A plate is needed over the drive board in a robot's wrist joint, 9,000 a year. It protects the board, anchors two wire bundles and carries the outer cap. Datum: the joint's axis; x points to the side port.

- Below: four M3 posts on a 61 mm circle, at 45° and every 90°.
- Above: three M3 cap posts on a 59 mm circle, at 60°, 180° and 300°. A bump on the cap puts 50 N on each.
- Plugs of 13 × 6.5 mm must go in from above at (0, −26), long side along x, and at (20.5, −10) and (−22, 0), long side along y. A brake plug sits at (−10.5, 24), a brake knob's stem at (0, 22.5).
- Wires rise on the axis through an 11 mm grommet, and at x = 31 from the side port. Bundles are tied at (0, −11.5) and (20.5, 6).
- The cap's inner wall is 35 mm from the axis, but only 34.4 at −x.

Nine thousand flat pieces full of openings justify a blanking die. The sheet is 1.5 mm galvanised DX51D, which resists rust without painting.

The outline is a 34.5 mm radius, drawn in by 0.7 mm at −x to clear the cap's wall. At x = 27.5 it is cut straight, so the side port's wires can rise beside it.

The plug openings run out to the edge, which lets leads leave sideways. The motor's opening cannot run straight out. A cap post stands at 180°, in its way, so the slot turns aside and leaves the post on a tongue 7.1 mm wide at its root. With 50 N on that post, the root sees 50 × 6.75 / 2.67 mm³, about 126 MPa.

The tongue is no wider because the motor's plug needs the room. With the opening's outer edge at x = −25.3, the plug's outer long side would have only 0.05 mm, and the opening's 1 mm corner round would stand 0.2 mm in the way of the plug's corner. The edge therefore lies at x = −26, which gives the plug 0.75 mm at that side and 0.2 mm at the corner.

Round holes of 3.4 mm take the seven posts, and an 11 mm hole the grommet. Each bundle has a pair of 4 × 2 mm slots for its tie, which keeps pull off the plugs.

The part in FreeCAD (millimetres):

```python
"""Small cover plate."""

import math
import FreeCAD as App
import Part
from FreeCAD import Vector

CLEAR = {3: 3.4}
COVER = 1.5
POST_ANGLES = (45, 135, 225, 315)
LEADS_ASIDE = 9.5  # a small motor's leads pass beside a cap post
COVER_TRIM = 0.7  # a small cover plate is drawn in where the cap's deep side leans over it

post_r = 30.5
cap_screws = (29.5, 3)
guide = (12, 18, 4)
tube_r = 18 / 2 if guide[0] == 18 else guide[0] / 2
tube_bore_r = tube_r - 1.5
pin_at = 22.5
board_r = 34.2
board_flat = 26
sockets = {"axis": (0, -26), "side": (20.5, -10), "motor": (-22, 0), "brake": (-10.5, 24)}
plug = (15, 9)
ties = {"axis": (0, -11.5, 90), "side": (20.5, 6, 90)}
TIE_SLOT, TIE_SLOT_PITCH = (4, 2), 6.5  # two slots for each tie of the wires
grommet_r = tube_bore_r + 1


def polar(radius, angle):
    return radius * math.cos(math.radians(angle)), radius * math.sin(math.radians(angle))


def circle_of(radius, count):
    """Evenly spaced points; the first lies half a step from +x."""
    return [polar(radius, 180 / count + k * 360 / count) for k in range(count)]


def round_cutter(x, y, radius):
    return Part.makeCylinder(radius, COVER + 2, Vector(x, y, -1))


def rectangle_cutter(x, y, length, width, radius):
    """A cutter through the plate, centred on x, y, with rounded corners."""
    box = Part.makeBox(length, width, COVER + 2, Vector(x - length / 2, y - width / 2, -1))
    upright = [e for e in box.Edges if e.BoundBox.ZLength > COVER]
    return box.makeFillet(radius, upright)


def tie_slots(*ties):
    slots = []
    for x, y, heading in ties:
        for side in (-1, 1):
            slot = rectangle_cutter(0, side * TIE_SLOT_PITCH / 2, *TIE_SLOT, 0.6)
            slot.rotate(Vector(0, 0, 0), Vector(0, 0, 1), heading)
            slot.translate(Vector(x, y, 0))
            slots.append(slot)
    return slots


def post_points():
    return [polar(post_r, angle) for angle in POST_ANGLES]


def cap_points():
    return circle_of(*cap_screws)


long, wide = plug
plate = Part.makeCylinder(board_r + 0.3, COVER)
plate = plate.common(round_cutter(COVER_TRIM, 0, board_r + 0.3))

cutters = []
x, y = sockets["axis"]
cutters.append(rectangle_cutter(x, y + wide / 2 - 20, long, 40, 2))
x, y = sockets["side"]
cutters.append(rectangle_cutter(x + 20 - wide / 2, y, 40, long - 1.5, 2))
x, y = sockets["motor"]
cutters.append(rectangle_cutter(x - 20 + wide / 2, y + LEADS_ASIDE, 40, wide, 2))
# far enough out for the plug's corner to clear the round
cutters.append(rectangle_cutter(x + 0.25, y + 2, wide - 0.5, long + 2.5, 1))
x, y = sockets["brake"]
cutters.append(rectangle_cutter(x / 2, pin_at + 16, 9 - x, 40, 2))
cutters.append(round_cutter(0, 0, grommet_r))
for x, y in post_points() + cap_points():
    cutters.append(round_cutter(x, y, CLEAR[3] / 2))
# the side port's wires come up here
cutters.append(Part.makeBox(40, 2 * board_r, COVER + 2, Vector(board_flat + 1.5, -board_r, -1)))
cutters += tie_slots(*ties.values())

for cutter in cutters:
    plate = plate.cut(cutter)

result = plate.removeSplitter()
Part.show(result)
```
